Each jaw of a small gripper is a pair of plates with an arm and a link between them, and this is the lower plate, which holds two brass bushes with 4.52 mm spigots 1.8 mm long: one at the arm's end, the datum, and one 9.5 mm rearward and 21.45 mm outward of it. The jaw must grip cups up to 65 mm wide ahead of the datum, with up to 6 N shared by the two plates, and when closed the gripper's middle plane lies 4.78 mm inward of the datum. A rubber liner 2 mm thick is glued to this plate's upper face, between the two plates, and stands 0.5 mm past the gripping edge, to the middle plane, and the same plate should serve the left and right jaws, 2,000 a year.

A cup 65 mm wide has its middle 32.5 mm ahead of its back. The finger is 54 mm long, so it reaches well past that middle even if the cup's back is level with the arm's end.

I laser-cut it from 1.9 mm 5052 aluminium. The gripping edge stops 0.5 mm short of the middle plane, so the rubber meets and not the metal. Six shallow scallops, 2 mm deep at 8.2 mm pitch, give thin objects a seat. They leave 5.1 mm of width: 3 N at the tip, 46 mm from the first scallop, over 8.2 mm³ is 17 MPa.

A crank 5.8 mm wide leads to the second bush. Both seats are reamed to 4.5 mm, for 0.02 mm of press. They are chamfered on both faces, because the plate is turned over for the other jaw and its bushes then enter from the opposite side.

The model, in build123d:

```python
"""Lower finger. It holds the bushes, which go in from either face."""

import math
from build123d import *

SHEET = 1.9  # the plate's thickness
EYE_R = 4  # round end about the second bush
INSIDE_R = 1  # inside corners of cut outlines
SEAT_HOLE = 4.5
LEAD_IN = 0.3
GEAR_Y = 12.25
ARM_L = 43
ARM_ANGLE = 10
OUTER_DX, OUTER_DY = 9.5, 21.45  # from an arm's pivot to its link's
FINGER_L, FINGER_W, FINGER_TIP_R, CRANK_W, JAW_GAP = 54.2, 7.1, 6.5, 5.8, 1
SCALLOPS, SCALLOP_FIRST, SCALLOP_PITCH, SCALLOP_R, SCALLOP_DEPTH, TOOTH_R = 6, 8.7, 8.2, 2.6, 2, 1.3
KNUCKLE_Y = GEAR_Y - ARM_L * math.sin(math.radians(ARM_ANGLE))
JAW_Y = JAW_GAP / 2 - KNUCKLE_Y  # a finger's inner edge, from its knuckle


def corners(sketch, *points):
    """The sketch's corners nearest to these points."""
    return [sketch.vertices().sort_by_distance((*point, 0))[0] for point in points]


def inside_corners(sketch):
    """The sharp corners that point into a sketch's outline."""
    face, found = sketch.face(), []
    for vertex in face.outer_wire().vertices():
        a, b = [edge.tangent_at(0) if (edge @ 0 - Vector(vertex)).length < 0.001 else -edge.tangent_at(1) for edge in face.edges() if vertex in edge.vertices()]
        if a.get_angle(b) < 165 and not face.is_inside(Vector(vertex) + (a + b).normalized() * 0.05):
            found.append(vertex)
    return found


def rims(part, d):
    """The edges of a part's holes of that diameter."""
    return part.edges().filter_by(GeomType.CIRCLE).filter_by(lambda edge: edge.is_closed and math.isclose(2 * edge.radius, d))


def bar(start, end, width):
    """A strip with round ends about two points."""
    run = Vector(end) - Vector(start)
    with BuildSketch() as strip:
        with Locations(Vector(start) + run / 2):
            SlotCenterToCenter(run.length, width, rotation=math.degrees(math.atan2(run.Y, run.X)))
    return strip.sketch


def scallops(proud, first=0):
    with BuildSketch() as row:
        with Locations(*[(-SCALLOP_FIRST - SCALLOP_PITCH * k, JAW_Y + SCALLOP_DEPTH - SCALLOP_R) for k in range(first, SCALLOPS)]):
            Circle(SCALLOP_R - proud)
    return row.sketch


def finger_outline(hole):
    """The right-hand finger about its knuckle; turned over, it is the left one."""
    with BuildSketch() as outline:
        with Locations((0, JAW_Y)):
            Rectangle(FINGER_L, FINGER_W, align=(Align.MAX, Align.MIN))
        fillet(corners(outline, (-FINGER_L, JAW_Y + FINGER_W)), FINGER_TIP_R)
        with Locations((0, JAW_Y + FINGER_W / 2)):
            Circle(FINGER_W / 2)
        add(bar((0, 0), (OUTER_DX, OUTER_DY), CRANK_W))
        with Locations((OUTER_DX, OUTER_DY)):
            Circle(EYE_R)
        fillet(inside_corners(outline), INSIDE_R)
        add(scallops(0), mode=Mode.SUBTRACT)
        fillet([v for v in outline.vertices() if abs(v.Y - JAW_Y) < 0.01 and 1 - FINGER_L < v.X < -1], TOOTH_R)
        with Locations((0, 0), (OUTER_DX, OUTER_DY)):
            Circle(hole / 2, mode=Mode.SUBTRACT)
    return outline.sketch


with BuildPart() as finger:
    extrude(finger_outline(SEAT_HOLE), amount=SHEET)
    chamfer(rims(finger, SEAT_HOLE), LEAD_IN)

result = finger.part
```
